Each track wheel on our classroom robot turns on one of these, held at one end only. Take the side plate's outer face as zero, outward positive.

The wheel brings two ball bearings with 4 mm bores and inner rings 5 mm across. The stack over both runs from 14.4 to 36.6 mm and varies by a few tenths. The bearings must not be squeezed. The part is held by an M4 x 10 screw from inside the 2.5 mm plate, through a 4.3 mm hole. At the two front wheels that hole is a slot 4.3 mm wide, along which the axle is shifted to tension the track and then locked, with a 0.8 mm washer under the screw's head.

Worst load: 18.2 N upward at 35 mm, plus 10.9 N sideways at the floor, 28.5 mm below the axis. A technician changes wheels with hand tools. Dust, no water. Volume: 12,000 a year.

A round axle would spin while its screw is tightened, and could sink into the slot. Turning it from 9 mm hexagon bar leaves a foot, 1.2 mm thick, that bridges the slot and takes a spanner. The steel is 303 stainless, which machines freely and needs no plating.

A 6 mm collar sets the wheel 14.4 mm out. Its end is chamfered to 5 mm, so it touches only the bearing's inner ring. The journal is 3.98 mm and the rings slide on it.

At the shoulder the load makes 18.2 N x 20.6 mm + 10.9 N x 28.5 mm = 686 N mm, or 111 MPa. That is about half of yield, so a hard drop may bend it.

The M4 thread is 9 mm deep and its drilled hole ends inside the collar, clear of the thin journal. At 37 mm overall, the axle is 0.4 mm longer than the stack needs. A keeper screw in the M2 end thread seats on the axle and leaves the bearings free. It is an M2 x 6 with a 5 mm collar under its head: a plain M2 head is no wider than the bearing's 4 mm bore and could let the wheel slip off.

CAD program (build123d, mm):

```python
"""Stub axle. z = 0 seats on the side plate. The shoulder is chamfered to touch the inner ring only."""

import math
from build123d import *

WHEEL_Y = 95
DISC_T = 2
WHEEL_GAP = 17
FLANGE_W = 0.6
INNER_RING_D = 5
AXLE_D, JOURNAL_D = 6, 3.98
AXLE_TAP, AXLE_END_TAP = 9, 7  # depths of the M4 and the M2 thread
FOOT_AF, FOOT_T = 9, 1.2  # an axle's hexagon foot bridges the slot, and takes a spanner while its screw is tightened
END_FLOAT = 0.4  # the inner rings slide on the journal and are never clamped; it covers the scatter of discs and standoffs
SHEET = 2.5
DECK_W = 155
SIDE_Y = DECK_W / 2  # inner face of a side plate
ON_FLOOR = (Align.CENTER, Align.CENTER, Align.MIN)
COLLAR_L = WHEEL_Y - FLANGE_W - SIDE_Y - SHEET
WHEEL_W = WHEEL_GAP + 2 * (DISC_T + FLANGE_W)  # over both bearings
AXLE_L = COLLAR_L + WHEEL_W + END_FLOAT  # the end screw seats on the axle
EDGE = 0.3  # lead-in chamfers
TAP_DRILL = {2: 1.6, 3: 2.5, 4: 3.3}
TAP_RUN_OUT = {2: 1.5, 4: 2.5}  # how much deeper than its thread a hole is drilled


def blind_hole(d, depth, core_d, core_depth, point_angle=118):
    """The half section, along +y, of a tapped or reamed hole with its chamfer and the drilled hole under it."""
    point = core_d / 2 / math.tan(math.radians(point_angle / 2))
    with BuildSketch(mode=Mode.PRIVATE) as section:
        Polygon((0, 0), (d / 2 + 0.2, 0), (d / 2, 0.2), (d / 2, depth), (core_d / 2, depth), (core_d / 2, core_depth), (0, core_depth + point), align=None)
    return section.sketch


def tapped_hole(d, depth):
    return blind_hole(d, depth, TAP_DRILL[d], depth + TAP_RUN_OUT[d])


def far_end(z):
    return Plane((0, 0, z), x_dir=(1, 0, 0), z_dir=(0, 1, 0))


with BuildPart() as axle:
    Cylinder(AXLE_D / 2, COLLAR_L, align=ON_FLOOR)
    chamfer(axle.edges().filter_by(GeomType.CIRCLE).sort_by(Axis.Z)[-1], (AXLE_D - INNER_RING_D) / 2)
    Cylinder(JOURNAL_D / 2, AXLE_L, align=ON_FLOOR)
    chamfer(axle.edges().filter_by(GeomType.CIRCLE).sort_by(Axis.Z)[-1], EDGE)
    with BuildSketch():
        RegularPolygon(FOOT_AF / 2, 6, major_radius=False)
    extrude(amount=FOOT_T)
    with BuildSketch(Plane.XZ):
        add(tapped_hole(4, AXLE_TAP))
    revolve(axis=Axis.Z, mode=Mode.SUBTRACT)
    with BuildSketch(far_end(AXLE_L)):
        add(tapped_hole(2, AXLE_END_TAP))
    revolve(axis=Axis.Z, mode=Mode.SUBTRACT)

result = axle.part
```
